Forty a year of this part link the shoulder bracket of a small indoor robot to the motor that raises its arm sideways. With the motor's axis as datum, the output carries a cross-shaped horn whose long arms reach 17 mm, with 3 mm screw holes 12 mm either side on the line toward the body, and its 5.6 mm central screw head has to stay reachable; the bracket's base stands square to this part, its midplane 34.5 mm from the axis toward the body, and ends in a centred tongue 32 mm long and 3 mm thick. A 4-40 screw enters the base through a gap in the middle of the tongue, and its 7.9 mm washer clamps this part across the slot. The motor's block turns beside the part through 120° and can stall at 1.08 N m about the axis.

The torque acts in the plane of the part, where a thin plate is stiffest, so I use 3 mm black cast acrylic and cut it by laser.

The end at the motor is a 17.5 mm radius, which backs the horn's arms to their tips. From there the edges run straight and tangent to a 41 mm wide end at the bracket. That width leaves about 4 mm of plate beyond each end of the tongue's slot, and 3.4 mm remains behind it.

At stall, the two horn screws, 24 mm apart, carry 45 N each. An 8 mm hole on the axis passes the central screw and its driver, so the cheek can be taken off the motor without unscrewing the horn from it.

CAD program (FreeCAD, mm):

```python
"""Shoulder horn cheek."""

import math

import FreeCAD as App
import Part
from FreeCAD import Vector

T = 3.0  # cast acrylic sheet; set it to the batch's measured thickness, and the slots follow
PLAY = 0.2  # of a tab in its slot
HOLE = 3.0  # clearance for a 4-40 screw
HUB_HOLE = 8.0  # reaches the horn's centre screw
HORN_TOP = 16.5
HORN_HOLE = 12.0
HORN_CHEEK_Z = HORN_TOP + T / 2
CHEEK_R, CHEEK_HALF, CHEEK_CORNER = 17.5, 20.5, 4.0
CHEST_HALF = 66.5
SHOULDER_X = CHEST_HALF + T
ARM_X = 122.0
BASE_TAB = 32.0
BRACKET = ARM_X - SHOULDER_X - HORN_CHEEK_Z  # from the roll axis to the base plate
BRACKET_END = BRACKET + 5.0


def tangent(x, y, radius):
    """Where the line from (x, y) touches a circle about the origin, on its anticlockwise side."""
    angle = math.atan2(y, x) + math.acos(radius / math.hypot(x, y))
    return Vector(radius * math.cos(angle), radius * math.sin(angle), 0)


def cheek(x, y, radius):
    """A round end about the origin that runs out along +X to the rounded corners (x, y) and (x, -y)."""
    touch = tangent(x, y, CHEEK_R)
    normal = touch / CHEEK_R  # of the upper edge
    centre_x = x - radius
    centre_y = (CHEEK_R - radius - centre_x * normal.x) / normal.y
    centre = Vector(centre_x, centre_y, 0)
    middle = (normal + Vector(1, 0, 0)).normalize()

    # the upper corner, from the end face to the upper edge
    upper = [centre + Vector(radius, 0, 0), centre + middle * radius, centre + normal * radius]
    lower = [Vector(p.x, -p.y, 0) for p in reversed(upper)]
    low_touch = Vector(touch.x, -touch.y, 0)

    edges = [
        Part.Arc(touch, Vector(-CHEEK_R, 0, 0), low_touch).toShape(),
        Part.LineSegment(low_touch, lower[0]).toShape(),
        Part.Arc(*lower).toShape(),
        Part.LineSegment(lower[2], upper[0]).toShape(),
        Part.Arc(*upper).toShape(),
        Part.LineSegment(upper[2], touch).toShape(),
    ]
    plate = Part.Face(Part.Wire(edges)).extrude(Vector(0, 0, T))
    return plate.translated(Vector(0, 0, -T / 2))


def tab_slot(x, y, length):
    """A cutter for a tab that runs along Y."""
    width, length = T + PLAY, length + PLAY
    return Part.makeBox(width, length, 2 * T, Vector(x - width / 2, y - length / 2, -T))


def horn_holes():
    return [
        Part.makeCylinder(HUB_HOLE / 2, 2 * T, Vector(0, 0, -T)),
        Part.makeCylinder(HOLE / 2, 2 * T, Vector(HORN_HOLE, 0, -T)),
        Part.makeCylinder(HOLE / 2, 2 * T, Vector(-HORN_HOLE, 0, -T)),
    ]


part = cheek(BRACKET_END, CHEEK_HALF, CHEEK_CORNER)
part = part.cut(tab_slot(BRACKET, 0, BASE_TAB))
for hole in horn_holes():
    part = part.cut(hole)

result = part
Part.show(result)
```
